The foot of an assembly trolley that a robot drives into from the front (+y). Origin on the floor, middle of the docked robot.

- Robot: 450 wide; leave 20 mm or more each side. Docked, its body ends at y = −272 at this height; above z = 190 it reaches y = −333.
- Castor plates 56 × 52, tops at z = 121, at (±215, −368) and (±330, 482), each with four M6 threads at ±20, ±18. In the middle of each, the end of its stem, 8 across, stands 6 mm above the plate.
- Tubes 50 × 100 are welded on at x = ±273, y = ±50, with gussets back to y = −100. In front of them a brace, a 40 × 20 tube laid flat, is welded along each rail from y = 50 to 490.
- A cover plate lies on top over the rear castors, held by four M6 at x = ±276, y = −214 and −278.
- The castors trail by 24 mm; each rear one carries up to 550 N.
- Workshop floor, some oil. 50 a year.

The robot needs a way in, so the plate is a U, open to the front. The opening is 496 mm wide, 23 mm clear on each side, and its mouth flares by 10 mm a side to lead the robot in.

That leaves two rails 52 mm wide. The rear castors bend them most at the gussets' ends, when they trail backward: 550 N × 0.292 m = 161 N m. At 15 mm thick the section modulus is 52 × 15²/6 = 1950 mm³, so the stress is 82 MPa, about a third of S235's yield.

The rear bar is 58 mm deep and covers the 52 mm castor plates. The front castors stand outside the rails, so ears reach out to x = ±364.

It is laser-cut in one piece of about 16 kg, which keeps all four castor faces in one plane. The castors' screw heads sink into counterbores 7 mm deep, so the cover plate lies flat. Edges are broken before powder coating.

CAD program (CadQuery, mm):

```python
"""Base plate."""

import cadquery as cq

BASE_X, BASE_Y, BASE_Z, BASE_T, BASE_R = 300, (-398, 522), 121, 15, 35
OPEN_X = 248
OPEN_Y = -340
OPEN_R = 15
BASE_TOP = BASE_Z + BASE_T
FACING_SCREWS = [(s * 276, y) for s in (1, -1) for y in (-214, -278)]
TWIN_AT = [(-215, -368), (215, -368), (-330, 482), (330, 482)]  # the front pair has brakes, and swings 20 clear of the entering robot
TWIN_HOLES = [(x, y) for x in (-20, 20) for y in (-18, 18)]
EAR_X = 364
EAR_Y = 442
CLEAR = {3: 3.4, 4: 4.5, 5: 5.5, 6: 6.6, 8: 9, 10: 11, 12: 13.5}


def block(x, y, end, r):
    """A plate from y to end, x to either side, with its rear corners rounded."""
    return (
        cq.Workplane("XY", origin=(0, y, BASE_Z))
        .box(2 * x, end - y, BASE_T, centered=(True, False, False))
        .edges("|Z and <Y")
        .fillet(r)
    )


def base_outline(end):
    """The U that takes the robot, from the rear end to y = end."""
    return block(BASE_X, BASE_Y[0], end, BASE_R).cut(block(OPEN_X, OPEN_Y, end, OPEN_R))


def twin_screws(castors):
    return [(x + dx, y + dy) for x, y in castors for dx, dy in TWIN_HOLES]


TWIN_SINK = 7

# ears for the front castors
ear = (
    cq.Workplane("XY", origin=(0, 0, BASE_Z))
    .polyline([(OPEN_X, EAR_Y - 40), (BASE_X, EAR_Y - 40), (EAR_X, EAR_Y), (EAR_X, BASE_Y[1] - 10), (EAR_X - 10, BASE_Y[1]), (OPEN_X + 10, BASE_Y[1]), (OPEN_X, BASE_Y[1] - 20)])
    .close()
    .extrude(BASE_T)
)

result = (
    base_outline(BASE_Y[1] - 20)
    .union(ear)
    .union(ear.mirror("YZ"))
    .faces(">Z")
    .workplane(origin=(0, 0, BASE_TOP))
    .pushPoints(twin_screws(TWIN_AT))
    .cboreHole(CLEAR[6], 11, TWIN_SINK)
    .faces(">Z")
    .workplane(origin=(0, 0, BASE_TOP))
    .pushPoints(TWIN_AT)
    .hole(8.2)
    .faces(">Z")
    .workplane(origin=(0, 0, BASE_TOP))
    .pushPoints(FACING_SCREWS)
    .hole(6)
)
```
